A camera head is turned and tilted by worm gears. The bronze wheel is bought; its worm is to be designed. Distances count along the worm from the wheel's middle.

- Wheel: 50 teeth, module 1, throated for a right-hand worm of 14 mm pitch diameter and 3.15 mm lead. The axes are 32.07 mm apart.
- Two 698 bearings (8 x 19 x 6 mm, inner ring 11.5 mm outside) lie at -26 to -20 and 22.5 to 28.5 mm.
- The worm goes in from the positive end, through a 19 mm bore, with its bearings on.
- A belt pulley of 8 mm bore, held by an M3 set screw, sits from 31 to 44.5 mm.
- Peak torque at the wheel is 8 N m. The head must hold its aim with the motor off.
- Runs in grease; 120 a year.

Holding without power comes from the lead: 3.15 / (π x 14) is an angle of 4.1°, so the single-start thread locks itself.

At peak the teeth push with 8 / 0.0251 = 319 N and slide all the time. The worm is therefore of 42CrMo4, with its thread induction hardened and its flanks polished to spare the bronze. It is turned and threaded from bar in one piece with its shaft, and both bearing seats are ground in line.

The thread is 16 mm over its tips, so it passes the 19 mm bore. It is 24 mm long with 1.5 mm chamfers; the wheel's teeth reach it over about 20 mm.

Necks of 11 mm join it to the seats. Their shoulders meet only the bearings' inner rings, and carry the thrust both ways. The seats are 8.008 mm, a tight fit. A flat 0.5 mm deep under the pulley gives its set screw a face to drive on. From 29 mm to its end the shaft is reduced to 7.98 mm, which leaves the pulley 0.02 mm of play. At the seats' 8.008 mm it would be 0.008 mm thicker than the pulley's bore, and the pulley wouldn't slide on. The bearing passes freely to its seat as well.

The part in FreeCAD (millimetres):

```python
"""Worm."""

import math

import FreeCAD as App
import Part
from FreeCAD import Vector

K5 = 0.008
FLAT = 0.5
BEARINGS = {"608": (8, 12.5, 22, 7), "698": (8, 11.5, 19, 6), "6005": (25, 32, 47, 12), "6805": (25, 28.8, 37, 7), "71905": (25, 30.5, 42, 9)}  # bore, inner ring, outside, width
SHIM_T = 0.5
MODULE = 1
WORM_D = 14
WORM_L = 24
WORM_LEAD = 3.15
CHEEK_X = 20
CHEEK_T = 8
PULLEY_X = 31
PULLEY_L = 13.5
PULLEY_PLAY = 0.02  # it slides onto the shaft


def half(*corners):
    """Half the section of a round piece, as (radius, z), to be revolved about z."""
    points = [Vector(r, 0, z) for r, z in corners]
    return Part.Face(Part.makePolygon(points + points[:1]))


def block(x, y, z):
    """A box between the given pairs of limits."""
    return Part.makeBox(x[1] - x[0], y[1] - y[0], z[1] - z[0], Vector(x[0], y[0], z[0]))


CHEEK_OUT, WORM_END = CHEEK_X + CHEEK_T, PULLEY_X + PULLEY_L
WORM_BEARING_AT = (-CHEEK_X - BEARINGS["698"][3], CHEEK_OUT + SHIM_T - BEARINGS["698"][3])
WORM_TIP, WORM_ROOT = WORM_D / 2 + MODULE, WORM_D / 2 - 1.2 * MODULE
GROOVE_FLOOR, FLANK = 0.7, math.tan(math.radians(20))


def worm_section():
    r, neck = (BEARINGS["698"][0] + K5) / 2, 5.5
    first, second = -CHEEK_X, WORM_BEARING_AT[1]
    pulley_r, step = (BEARINGS["698"][0] - PULLEY_PLAY) / 2, second + BEARINGS["698"][3] + 0.5  # reduced from just beyond the bearing
    end_chamfer, worm_chamfer = 0.5, 1.5
    return half(
        (0, WORM_BEARING_AT[0]),
        (r - end_chamfer, WORM_BEARING_AT[0]),
        (r, WORM_BEARING_AT[0] + end_chamfer),
        (r, first),
        (neck, first),
        (neck, -WORM_L / 2),
        (WORM_TIP - worm_chamfer, -WORM_L / 2),
        (WORM_TIP, -WORM_L / 2 + worm_chamfer),
        (WORM_TIP, WORM_L / 2 - worm_chamfer),
        (WORM_TIP - worm_chamfer, WORM_L / 2),
        (neck, WORM_L / 2),
        (neck, second),
        (r, second),
        (r, step),
        (pulley_r, step),
        (pulley_r, WORM_END - end_chamfer),
        (pulley_r - end_chamfer, WORM_END),
        (0, WORM_END),
    )


def helical_turn(*corners):
    """One turn of a groove with the given section, bounded by ruled faces between the helices of its corners."""
    helices = []
    for r, z in corners:
        helix = Part.makeHelix(WORM_LEAD, WORM_LEAD, r).Edges[0].Curve
        helix.translate(Vector(0, 0, z))
        helices.append(helix)
    faces = [a.makeRuledSurface(b).toShape() for a, b in zip(helices, helices[1:] + helices[:1])]
    end = half(*corners)
    skin = Part.makeCompound(faces + [end, end.translated(Vector(0, 0, WORM_LEAD))])
    skin.sewShape()
    return Part.makeSolid(skin.Shells[0])


def make_worm():
    """One start, right-handed; at 4 degrees of lead it locks itself."""
    depth = WORM_TIP + 0.3 - WORM_ROOT
    turn = helical_turn((WORM_ROOT, -GROOVE_FLOOR / 2), (WORM_ROOT + depth, -GROOVE_FLOOR / 2 - depth * FLANK), (WORM_ROOT + depth, GROOVE_FLOOR / 2 + depth * FLANK), (WORM_ROOT, GROOVE_FLOOR / 2))

    section = worm_section()
    section.rotate(Vector(0, 0, 0), Vector(0, 0, 1), 45)
    worm = Part.makeSolid(section.revolve(Vector(0, 0, 0), Vector(0, 0, 1), 360).Shells[0])
    for k in range(-5, 5):
        worm = worm.cut(turn.translated(Vector(0, 0, k * WORM_LEAD)))
    return worm.cut(block((BEARINGS["698"][0] / 2 - FLAT, 5), (-5, 5), (PULLEY_X, WORM_END)))


result = make_worm()
Part.show(result)
```
